- One sheet of the stator core in a 12-slot, 8-pole servo motor; 100 sheets form a 50 mm pack.
- Outside: bonded into a 76 mm housing bore with a 0.05 mm glue gap all round.
- Inside: a rotor of 41 mm diameter, with a 0.5 mm air gap. Its magnets put about 0.9 T into the gap.
- The field alternates at 200 Hz, and heat leaves only through the housing.
- Each tooth gets one coil, between radii 23.6 and 31.2 mm, wound in place. The needle needs a 2 mm lane between coils and an entry from the bore.
- An M4 screw through the housing, at 0°, ends 36.8 mm from the axis and must stop the pack turning under 3.8 N m.
- Needed: 2,000,000 a year.

Two million identical sheets call for a progressive die. I use M400-50A, 0.5 mm thick and coated on both faces, which keeps eddy currents at 200 Hz inside each sheet.

The glue gap makes the outside 75.9 mm and the air gap makes the bore 42 mm. Twelve teeth then share 11 mm of bore each. At 0.9 T a 6 mm tooth carries 0.9 x 11 / 6 = 1.65 T, about as much as this steel takes well. The sides of each tooth are parallel, so that level holds along its length and the slot widens outwards for the coil.

Slots open to the bore by 2.4 mm, enough for the needle. They end 33 mm from the axis and leave at least 4.6 mm of ring behind them, well over half a tooth. The screw's notch is 4.3 mm wide and 1.15 mm deep. It sits behind a tooth, where the ring has iron to spare.

The model, in CadQuery:

```python
"""Stator lamination."""

from math import cos, radians, tan
import cadquery as cq

BORE = 76
SLOTS = 12
SHEET = 0.5
BOND = 0.05
STATOR_OD, STATOR_BORE, TOOTH_W = BORE - 2 * BOND, 42, 6
LOCK_R = 36.8
LOCK_W = 4.3
SLOT_PITCH = 360 / SLOTS
SLOT_OPENING, SLOT_LIP, SLOT_TOP, SLOT_BOTTOM, SLOT_R = 2.4, 22, 23, 33, 1


def slot_half_width(x):
    """Half the slot's width at x from the axis, between two parallel teeth."""
    half = radians(SLOT_PITCH / 2)
    return x * tan(half) - TOOTH_W / 2 / cos(half)


def slot():
    """One slot about +X, with its opening to the bore."""
    side = [(STATOR_BORE / 2 - 1, SLOT_OPENING / 2), (SLOT_LIP, SLOT_OPENING / 2),
            (SLOT_TOP, slot_half_width(SLOT_TOP)), (SLOT_BOTTOM, slot_half_width(SLOT_BOTTOM))]
    return (
        cq.Workplane("XY")
        .polyline([(x, -y) for x, y in side] + side[::-1])
        .close()
        .extrude(SHEET)
        .edges("|Z")
        .filter(lambda e: abs(e.Center().y) > SLOT_OPENING)
        .fillet(SLOT_R)
    )


def toothed_ring(outside, bore):
    ring = cq.Workplane("XY").circle(outside / 2).circle(bore / 2).extrude(SHEET)
    cutter = slot()
    for i in range(SLOTS):
        ring = ring.cut(cutter.rotate((0, 0, 0), (0, 0, 1), (i + 0.5) * SLOT_PITCH))
    return ring


def lock_notch():
    """Clocks the stack to the housing, and keeps it from turning should the bond let go"""
    return (
        cq.Workplane("XY")
        .box(1.8, LOCK_W, SHEET, centered=(False, True, False))
        .edges("|Z")
        .fillet(0.3)
        .translate((LOCK_R, 0, 0))
    )


result = toothed_ring(STATOR_OD, STATOR_BORE).cut(lock_notch())
```
